Hot sheet boxes in an oven must hang on cool sheet and still be free to grow. Each oven needs eight of these small mounts: four on the chamber and four on the door's inner tray.

- Datum: the hot box's side wall, and the cool sheet's inner face, square to it.
- Hot wall: flat stainless sheet, available to 21 mm from the cool sheet.
- Cool sheet: 1 mm, with an 11 × 5.8 mm slot centred 26 mm from the hot wall.
- An M4 screw with a shoulder 5.5 mm in diameter and 1.6 mm long comes through the slot. The mount must give it a thread, and the sheet must stay free to slide.
- Tightest room, in the door: 2 mm between sheet and insulation, a groove 3 mm wide and 22 mm deep beside the hot wall, and a pocket 14 mm across and 7 mm deep at the screw.
- Load: 16 N pulling the mount off the sheet, as the seal presses on the closed door's tray.
- Up to 300 °C.
- 12,000 a year.

One angle serves both places if it fits the tighter one, the door. I make it of 1 mm 304, which welds to the stainless box and stands 300 °C. At 12,000 a year it pays for a progressive die that pierces, folds and cuts it off.

The angle is 20 mm wide. One leg, 20 mm deep, lies on the hot wall within the 21 mm available. The other runs 34 mm along the cool sheet, inside the 2 mm gap.

At 26 mm a 6 mm hole takes the pilot of an M4 weld nut. It is also wider than the screw's 5.5 mm shoulder, so the shoulder passes into it and seats on the nut. The screw can then be tight while its head stays 0.2 mm off the sheet, which remains free to slide.

The 16 N load bends the long leg at the fold: 16 × 26/3.3 = 126 MPa. In 0.5 mm sheet it would be about 500 MPa. Annealed 304 yields at 205 MPa cold, but at only about 110 MPa at 300 °C. So 0.5 mm is out, and even 1 mm yields a little at the surface of the fold and may take a slight set. It still holds, since the leg gives way only when its whole thickness yields, at 110 × (20 × 1²/4)/26 = 21 N. That leaves only about 30% over the 16 N.

The model, in FreeCAD:

```python
"""Cleat."""

import math

import FreeCAD as App
import Part
from FreeCAD import Vector

T = 1
BEND = 2
WELD_NUT = {4: (6, 9, 3.5), 5: (7, 10, 4), 8: (10.5, 14, 6.5)}  # DIN 929 by thread: hole, across flats, height
CLEAT_REACH = 26
WIDTH = 20
HEIGHT = 20
LENGTH = CLEAT_REACH + 8


def at(x, z):
    return Vector(x, -WIDTH / 2, z)


def line(start, end):
    return Part.LineSegment(at(*start), at(*end)).toShape()


def bend(start, end, radius):
    """A quarter turn about the centre of the bend."""
    d = radius * math.sqrt(0.5)
    return Part.Arc(at(*start), at(BEND - d, d - BEND), at(*end)).toShape()


profile = Part.Wire([
    line((0, -HEIGHT), (0, -BEND)),
    bend((0, -BEND), (BEND, 0), BEND),
    line((BEND, 0), (LENGTH, 0)),
    line((LENGTH, 0), (LENGTH, -T)),
    line((LENGTH, -T), (BEND, -T)),
    bend((BEND, -T), (T, -BEND), BEND - T),
    line((T, -BEND), (T, -HEIGHT)),
    line((T, -HEIGHT), (0, -HEIGHT)),
])
cleat = Part.Face(profile).extrude(Vector(0, WIDTH, 0))
cleat = cleat.cut(Part.makeCylinder(WELD_NUT[4][0] / 2, 8, Vector(CLEAT_REACH, 0, -4)))

result = cleat
Part.show(result)
```
